We need the base plate of a small indoor robot car, ten a year. Everything is positioned from the middle of the axle, x to the right as seen from the front and y rearwards, in mm.

- Right motor bracket: M3 bolts at (39.5, 7) and (39.5, 17); two locating tongues, 2.5 x 1.5 and 3.5 long, at (47.25, -0.25) and (47.25, 24.25). For the left bracket reverse both signs.
- Ball castor below: M3 at (±10, 33), flange 27 x 9.
- Circuit board above: four M3 screws, at x = -22 and 9, y = -6 and 18.
- Skid below: a 2.9 screw at (-4, -22). Its lip bears on the plate's front edge at y = -32.

The tyres stand from 73 to 85 mm each side of the middle. The car weighs up to 4 N, and a hand pushing plugs into the boards adds 10 N near the middle.

The plate is flat and full of holes that must agree with each other, so I laser-cut it from 4 mm plywood and paint it. It measures 132 x 72 mm. That leaves 7 mm to each tyre, and 2.5 mm of wood behind the castor's flange.

The tongues get round 3 mm holes. A 2.5 x 1.5 tongue is 2.9 mm across its corners, so it fits closely and squares the axle. At 4 mm thick the plate hides the 3.5 mm tongues. Bracket and castor holes are 3.4 mm, with clearance; the board and skid holes are a snug 3.1 mm.

A 28 mm lightening hole sits centrally between the board's screws and leaves 4 mm of wood to each. The weakest section, about 41 mm wide, sees at most 14 N x 158 mm / 4 = 553 N mm, or about 5 MPa. Two spare 3 mm holes lie beside the right bracket.

The part in CadQuery (millimetres):

```python
"""Chassis."""

import cadquery as cq

DRIVE_X = 58  # from the middle of the car to the middle of each motor's gearbox
M3_CLEAR = 3.4
M3_SNUG = 3.1
CHASSIS_L = 132
CHASSIS_W = 72
CHASSIS_T = 4
CHASSIS_Y = 4  # its middle, beyond the axle
CHASSIS_CORNER = 1
SPARE_HOLES = [(38, -2), (38, -16)]
SPARE_D = 3
LIGHTENING_AT, LIGHTENING_D = (-6.5, 6), 28  # under the circuit board, between its screws
BOX_W = 20
MOTOR_X = 25.5  # from the axle to the far end of each motor bracket
BRACKET_T = 1.5
BRACKET_Y = (-1.5, MOTOR_X)  # the upright
TONGUE_W = 2.5
TONGUE_HOLE = 3
TONGUES = [(-BRACKET_T / 2, BRACKET_Y[0] + TONGUE_W / 2), (-BRACKET_T / 2, BRACKET_Y[1] - TONGUE_W / 2)]
FOOT_HOLES = [(-8.5, 7), (-8.5, 17)]
BRACKET_X = DRIVE_X - BOX_W / 2
CASTOR_Y = 33
CASTOR_PITCH = 20
CASTOR_HOLES = [(side * CASTOR_PITCH / 2, CASTOR_Y) for side in (-1, 1)]
SKID_X = -4
SKID_SCREW_Y = -22
DRIVER_HOLES = [(x, y) for x in (-22, 9) for y in (-6, 18)]


def under_brackets(points):
    return [(side * (BRACKET_X + x), side * y) for side in (1, -1) for x, y in points]


def chassis_holes():
    return under_brackets(FOOT_HOLES) + CASTOR_HOLES


chassis = (
    cq.Workplane("XY")
    .box(CHASSIS_L, CHASSIS_W, CHASSIS_T, centered=(True, True, False))
    .translate((0, CHASSIS_Y, 0))
    .edges("|Z")
    .fillet(CHASSIS_CORNER)
    .faces(">Z")
    .workplane(origin=(0, 0, 0))
    .pushPoints(chassis_holes())
    .hole(M3_CLEAR)
    .pushPoints(DRIVER_HOLES + [(SKID_X, SKID_SCREW_Y)])
    .hole(M3_SNUG)
    .pushPoints(under_brackets(TONGUES))
    .hole(TONGUE_HOLE)
    .pushPoints(SPARE_HOLES)
    .hole(SPARE_D)
    .pushPoints([LIGHTENING_AT])
    .hole(LIGHTENING_D)
)

result = chassis
```
